A robot's wrist needs a yoke that rolls in the forearm and carries the part that bends.

Origin: where the roll and bend axes cross; distances run back along the roll axis.
- Outer bearings: 40 mm bore, 7 wide, at 48–55 and 77–84.
- Inside them a drive tube turns in 15 × 24 × 5 bearings at 42–47 and 81–86, the front one with a 0.3 mm shim.
- Roll gear: on the rear end at 86, eight M3 screws on a 32 mm circle.
- Bend body: 68 wide, swings ±100°, its rounded back at a radius of 36.5. It arrives from the front, fully built, with 10 mm shaft ends reaching 41.5 to each side.
- Two caps hold those ends' bearings: 28 mm spigots, three M3 screws at radius 27.
- Bend buffers: 4 mm stems, 30.7 either side of the roll axis, seated at 37.5.
- Roll stop: 6 mm pin at radius 34, straight behind the bend axis, facing back.
- The forearm ends at 46.
- Torque: 24 N m roll, 20 N m bend. 20 a year.

The rear is a stepped tube and the front a fork, so the piece is turned from 114.3 mm 6061 bar and then milled into a yoke. It is tumbled and anodised, since it shows.

The tube is 40 mm outside and 24 mm inside. Its 8 mm wall seats both pairs of bearings and still takes the gear's M3 threads in the rear end.

The cheeks stand 69 mm apart, 0.5 mm clear of the bend body on each side, and are 7 mm thick. The floor between them is 8 mm, with its face at 37.5, 1 mm behind the swinging body. Rolling at 24 N m loads each cheek with 24/0.076 = 316 N, about 2 MPa at its root, so stiffness and room decide the thickness.

The bend body comes with its shaft already in it. Each cheek therefore has an 11 mm slot, open to the front, down which the 10 mm shaft ends pass. The caps' spigots then fill the 28 mm bores, and the caps' screws, one on each side of the slot and one behind the bore, tie the slotted cheeks together again.

The part in CadQuery (millimetres):

```python
"""Roll housing. The origin is the brief's, but z runs forward, so distances back are negative here; x is the bend axis."""

import math
import cadquery as cq

PRESS = 0.02
EDGE = 0.4
PITCH = {3: 0.5, 4: 0.7, 5: 0.8, 6: 1, 8: 1.25, 10: 1.5, 12: 1.75}
TAP_DRILL = {3: 2.5, 4: 3.3, 5: 4.2, 6: 5, 8: 6.8, 10: 8.5, 12: 10.2}
# Bearings: bore, outside, width
B6802 = (15, 24, 5)
B61808 = (40, 52, 7)
BEND_RANGE = (-100, 100)
MOUNT_TOP = -46
MOUNT_BOTTOM = -84
ROLL_BEARING_Z, TUBE_BEARING_Z = (MOUNT_BOTTOM, -55), (-86, -47)
ROLL_STOP_R = 34
ROLL_PIN_D = 6
ROLL_PIN_IN = 6
CHEEK_R, CHEEK_IN, CHEEK_OUT, CHEEK_FOOT, YOKE_FLOOR = 38, 34.5, 41.5, 32, -37.5
CAP_SPIGOT_D = 28
CHEEK_SLOT_W = 11  # the cross shaft's ends come down it, and the cap closes it
RING_SHIM_T = 0.3
BODY_HEAD_W = 44
SHROUD_T = 1.52
BUFFER_D = 8
BUFFER_H = 7.5
BUFFER_STEM = (4, 5)
_bend = math.radians(BEND_RANGE[1])
BUFFER_Y = (BODY_HEAD_W / 2 + SHROUD_T + (YOKE_FLOOR + BUFFER_H) * math.sin(_bend)) / math.cos(_bend) - BUFFER_D / 2  # where the bend body's head lands


def housed(bearing):
    """The bore that grips a bearing's outer ring, N7."""
    return bearing[1] - PRESS / 2


ROLL_COLLAR_D, YOKE_Z, YOKE_BLANK_D = 43.5, MOUNT_TOP + 0.5, 114.3


def yoke_blank():
    """The turned blank, bored through."""
    start = TUBE_BEARING_Z[0]
    seat_r, seat_end = B61808[0] / 2, ROLL_BEARING_Z[1] + B61808[2]
    collar_r = ROLL_COLLAR_D / 2
    ring_r, ring_end = housed(B6802) / 2, TUBE_BEARING_Z[1] + B6802[2] + RING_SHIM_T
    bore_r = 21 / 2
    top = CHEEK_R + 1
    points = [
        (ring_r + EDGE, start),
        (seat_r - EDGE, start),
        (seat_r, start + EDGE),
        (seat_r, seat_end),
        (collar_r - EDGE, seat_end),
        (collar_r, seat_end + EDGE),
        (collar_r, YOKE_Z),
        (YOKE_BLANK_D / 2, YOKE_Z),
        (YOKE_BLANK_D / 2, top),
        (bore_r, top),
        (bore_r, ring_end + EDGE),
        (bore_r + EDGE, ring_end),
        (ring_r, ring_end),
        (ring_r, start + EDGE),
    ]
    return cq.Workplane("XZ").polyline(points).close().revolve(360, (0, 0, 0), (0, 1, 0))


def cheek():
    """Round at the bend axis, with flanks that run tangent to the foot's corners, below the blank."""
    corner_r = 4
    foot_y, foot_z = CHEEK_FOOT - corner_r, YOKE_Z - 50
    flank = math.atan2(-foot_z, -foot_y) - math.pi / 2 + math.asin((corner_r - CHEEK_R) / math.hypot(foot_y, foot_z))
    c, s = math.cos(flank), math.sin(flank)
    low = (foot_y + corner_r * c, foot_z + corner_r * s)
    high = (CHEEK_R * c, CHEEK_R * s)
    return (
        cq.Workplane("YZ")
        .moveTo(*low)
        .lineTo(*high)
        .threePointArc((0, CHEEK_R), (-high[0], high[1]))
        .lineTo(-low[0], low[1])
        .close()
        .extrude(CHEEK_OUT, both=True)
    )


part = yoke_blank().intersect(cheek())
part = part.cut(
    cq.Workplane("XY", origin=(0, 0, YOKE_FLOOR))
    .box(2 * CHEEK_IN, 4 * CHEEK_R, 4 * CHEEK_R, centered=(True, True, False))
)

# Cap spigot bores, each with a lead-in
part = part.cut(cq.Workplane("YZ").circle(CAP_SPIGOT_D / 2).extrude(CHEEK_OUT + 1, both=True))
part = part.faces("<X or >X").edges(cq.selectors.RadiusNthSelector(0)).chamfer(EDGE)

# Cheek cap screws
part = part.cut(
    cq.Workplane("YZ").polarArray(27, -90, 360, 3).circle(3 / 2).extrude(CHEEK_OUT + 1, both=True)
)

# Cheek slots
part = part.cut(
    cq.Workplane("YZ")
    .rect(CHEEK_SLOT_W, CHEEK_R + CHEEK_SLOT_W)
    .extrude(CHEEK_OUT + 1, both=True)
    .translate((0, 0, (CHEEK_R + CHEEK_SLOT_W) / 2))
)

# Buffer stems
part = part.cut(
    cq.Workplane("XY", origin=(0, 0, YOKE_FLOOR))
    .pushPoints([(0, s * BUFFER_Y) for s in (-1, 1)])
    .circle(BUFFER_STEM[0] / 2)
    .extrude(-(BUFFER_STEM[1] + 0.5))
)

# Roll stop pin
part = part.cut(
    cq.Workplane("XY", origin=(ROLL_STOP_R, 0, YOKE_Z)).circle(ROLL_PIN_D / 2).extrude(ROLL_PIN_IN)
)

# Roll screws, tapped
for d, depth in ((3, 9), (TAP_DRILL[3], 9 + 3 * PITCH[3])):
    part = part.cut(
        cq.Workplane("XY", origin=(0, 0, TUBE_BEARING_Z[0]))
        .polarArray(16, 22.5, 360, 8)
        .circle(d / 2)
        .extrude(depth)
    )

result = part
```
